Each of six hollow aluminium load blocks under a pallet stands on a lifting beam, and needs something between its foot and the beam. That makes 1,200 a year.

Origin: the middle of the block's foot, with y along the beam.

- The foot is 118.7 mm wide and 207.7 mm long, its corners cut off by 16 mm. Its walls are 7 mm thick. On the centre line at y = ±88 mm it has M10 threads, 28 mm deep, open downward.
- The beam is a pair of S355 plates on edge, 8 mm thick, centred at x = ±48 mm. Under the front block they end at y = -70 mm, under the rear one at y = 97 mm. Blocks must come off it from below with a hexagon key.

The worst block carries 4.2 kN down, and some 560 N along the beam when braking. Every kilogram counts, as the seat moves with the lift. The beam is welded and powder coated.

The block's side walls stand just outside the beam's two plates, 56 mm from the middle against 48. So the seat is a flat plate that carries the load across those 8 mm.

It is 6 mm S355, laser-cut and welded onto the beam. At the front block, where the beam ends early, 158 mm of the straight side wall stands over it. Half of 4.2 kN along that, 8 mm from its support, bends the plate to 18 MPa, so 6 mm is ample; it also stays flat enough under the weld for a milled foot.

The outline repeats the block's foot, cut corners included, so no edge stands out. Two 11 mm holes at y = ±88 mm take M10 screws from below, clear of the beam's plates. An M10 x 25 then has 19 mm of thread in the aluminium.

A window of 70 x 140 mm takes out 0.46 kg. It ends 9 mm inside the beam's plates and leaves 12.5 mm of metal to each screw hole.

CAD program (CadQuery, mm):

```python
"""Block seat. z = 0 is its underside, on the beam; the block's foot stands on its top, at z = 6."""

import math
import cadquery as cq

CLEAR = {3: 3.4, 4: 4.5, 5: 5.5, 6: 6.6, 8: 9, 10: 11}  # clearance holes, ISO 273 medium
SIDES = (1, -1)  # the two ends, along y
BLOCK_W = 112
BLOCK_L = 201
BLOCK_TOP = 534
BLOCK_CHAMFER = 14
BLOCK_DRAFT = 1
BLOCK_FILLET = 5
BLOCK_SCREW_Y = 88
CORNER_R = 6  # free corners of plates
CROSS_Z = 280
CROSS_T = 12
RAIL_H = 44
SEAT_T, SEAT_WINDOW = 6, (70, 140)
RAIL_Z = CROSS_Z + CROSS_T
BLOCK_FOOT = RAIL_Z + RAIL_H + SEAT_T


def tan(angle):
    return math.tan(math.radians(angle))


grow = (BLOCK_TOP - BLOCK_FOOT) * tan(BLOCK_DRAFT)
corner = BLOCK_CHAMFER + grow * (2 - math.sqrt(2))

window = (
    cq.Workplane("XY")
    .box(*SEAT_WINDOW, SEAT_T, centered=(True, True, False))
    .edges("|Z")
    .fillet(2 * CORNER_R)
)

seat = (
    cq.Workplane("XY")
    .box(BLOCK_W + 2 * grow, BLOCK_L + 2 * grow, SEAT_T, centered=(True, True, False))
    .edges("|Z")
    .chamfer(corner)
    .edges("|Z")
    .fillet(BLOCK_FILLET)
    .cut(window)
    .faces(">Z")
    .workplane(origin=(0, 0, SEAT_T))
    .pushPoints([(0, side * BLOCK_SCREW_Y) for side in SIDES])
    .hole(CLEAR[10])
)

result = seat
```
